Sound speed depends on water temperature, so a river instrument needs a probe in its plastic face. The probe is pushed in from outside, into a pocket of 11 mm diameter and 6 mm depth, followed by a coaxial bore of 8 mm, 7.5 mm long, which needs a watertight seal. The pocket's mouth is 11.6 mm wide for the first 0.5 mm and narrows to 11 mm by 0.8 mm; the bore's mouth is 9.73 mm wide and narrows to 8 mm over 1.5 mm. It carries a thermistor bead, 2.4 mm in diameter and 4 mm long, whose two wires leave inward. The reading should follow the water within a few seconds, and the outer face stays bare in fresh and salt water. Quantity: 200 a year.

Phosphor bronze conducts heat well and stands up to salt water without a coating. It is turned from bar in one piece, stem first.

The bead sits in a 2.5 mm well that ends 2 mm behind the wet face. Heat crosses 2 mm of bronze in about 0.002² / 0.000018 = 0.2 s, but the whole probe has to warm through its face. Its 7 g take 7 × 0.38 = 2.7 J/K, and water at 1 m/s gives the 96 mm² face roughly 5000 W/m²K, so the reading lags by about 2.7 / (5000 × 0.000096) = 5.6 s. That is at the limit of the few seconds asked, and in slower water it is missed; less metal behind the face would shorten it.

Grip and seal are kept apart. The front 4.5 mm is 11.08 mm across and presses into the pocket; behind it the body drops to 10.8 mm, so that it enters freely. The chamfer at the body's rear is only 0.2 mm, which leaves a shoulder of 10.4 mm. It meets the pocket's floor on a ring 0.33 mm wide round the bore's mouth, and stops the probe at its depth. A 0.5 mm chamfer would leave 9.8 mm and a ring only 0.03 mm wide, which is no firm stop. The 7.9 mm stem has a groove 2 mm wide and 1.15 mm below the bore's wall, which squeezes a 1.5 mm O-ring by 23%. That leaves 1.6 mm of bronze round the well. The face has two blind holes of 1.5 mm, 7 mm apart.

The model, in build123d:

```python
"""Temperature button."""

import math
from build123d import *

BOND = 0.1
PRESS = 0.08
PILOT_PLAY = 0.2
KNURL_L = 4
STEM_PLAY = 0.1
STEM_L = 7
GLAND_AT = 3
GLAND_W = 2
GLAND_DEPTH = 1.15
BUTTON_D = 11
BUTTON_H = 6
BUTTON_MOUTH = 0.5
BUTTON_STEM = 8
BEAD_D = 2.4
BEAD_Z = 2
BUTTON_PINS, BUTTON_PIN_D = 7, 1.5  # pitch and diameter of the two holes in its face


def tan(degrees):
    return math.tan(math.radians(degrees))


def turned(*outline):
    """A solid of revolution about z, from its half section (r, z)."""
    with BuildPart() as solid:
        with BuildSketch(Plane.XZ):
            Polygon(*outline, align=None)
        revolve(axis=Axis.Z)
    return solid.part


def drilled(d, depth):
    """A blind hole from z = 0 downward, with the drill's point."""
    return turned((0, 1), (d / 2, 1), (d / 2, -depth), (0, -depth - d / 2 * tan(31)))


BUTTON_SEAT = (BUTTON_D, BUTTON_H, BUTTON_MOUTH, BUTTON_STEM)


def pressed_rim(d, depth, mouth, stem):
    """The outside of what is pressed into the pocket, from its wet face inward: the band, which is knurled but drawn plain, and the pilot; the O-ring's groove; the stem's end."""
    band, pilot, r, root = (d + PRESS) / 2, (d - PILOT_PLAY) / 2, (stem - STEM_PLAY) / 2, stem / 2 - GLAND_DEPTH
    knurled, gland, end = mouth + KNURL_L, depth + GLAND_AT, depth + STEM_L
    # The rear chamfer is small, so that the shoulder lands on the pocket's floor outside the bore's mouth
    body = [(band, 0), (band, knurled), (pilot, knurled + 0.5), (pilot, depth - 0.2), (pilot - 0.2, depth), (r, depth)]
    return body, [(r, gland), (root, gland), (root, gland + GLAND_W), (r, gland + GLAND_W)], [(r, end - 0.5), (r - 0.5, end)]


(body, groove, end), well = pressed_rim(*BUTTON_SEAT), (BEAD_D + BOND) / 2
with BuildPart() as button:
    add(turned((0, 0), *body, *groove, *end, (well, BUTTON_H + STEM_L), (well, BEAD_Z), (0, BEAD_Z)))
    with Locations(Rot(180, 0, 0)), GridLocations(0, BUTTON_PINS, 1, 2):
        add(drilled(BUTTON_PIN_D, BUTTON_PIN_D), mode=Mode.SUBTRACT)

result = button.part
```
